- A prosthetic wrist is a steel insert with a rotating spindle, slid into a collar from the hand's side. This part holds it there and must come out for service.
- Collar: anodised aluminium 6061-T6, with an internal thread M31 x 0.75, from the datum to its open end 5 mm further out. Nothing may stand out of that end.
- At the datum: the insert's end face, 29.95 mm across, and flush with it a 17 x 26 x 5 mm ball bearing. The bearing's outer ring must be held; its inner ring, up to 19.9 mm across, and the 17 mm spindle turn freely.
- Loads: 220 N of pull from the hand, and 15 N m of tightening torque.
- Sweat and damp may reach it.
- Needed: 200 a year.

I make this a plain threaded ring, turned from 303 stainless tube. The steel cuts cleanly and stands damp, and the ring is passivated afterwards. Sweat between steel and aluminium would eat the collar's thread and seize the ring, so the thread is filled with removable thread lock when the ring goes in.

It is 4.8 mm long, so it ends 0.2 mm inside the collar and has about five full turns of thread. Tightened to 15 N m it presses with roughly 15 / (0.2 x 0.031) = 2.4 kN, ten times the pull. The 22.4 mm bore covers the bearing's outer ring and clears the inner ring by more than 1 mm all round.

There is no room for a hexagon, so a pin spanner turns it. Four 2 mm holes lie on a 26.2 mm circle, midway between bore and thread, with about 0.9 mm of metal on each side. Two pins take 15 / 0.0262 = 570 N each, or 60 MPa over the full depth of a hole.

CAD program (CadQuery, mm):

```python
"""Lock ring, drawn where it stands on the wrist's axis: the datum is at z = 203.5, and the collar's open end at z = 208.5 (SHELL_END)."""

import cadquery as cq

LOCK_RING = 203.5, 208.3, 31, 22.4  # start, end, outside diameter, bore
LOCK_RING_HOLES = 13.1, 2

start, end, outside, bore = LOCK_RING
edge = 0.4

ring = (
    cq.Workplane("XY", origin=(0, 0, start))
    .circle(outside / 2)
    .circle(bore / 2)
    .extrude(end - start)
    .faces("|Z")
    .edges()
    .chamfer(edge)
    .faces(">Z")
    .workplane(origin=(0, 0, end))
    .polarArray(LOCK_RING_HOLES[0], 0, 360, 4)
    .hole(LOCK_RING_HOLES[1])
)

result = ring
```
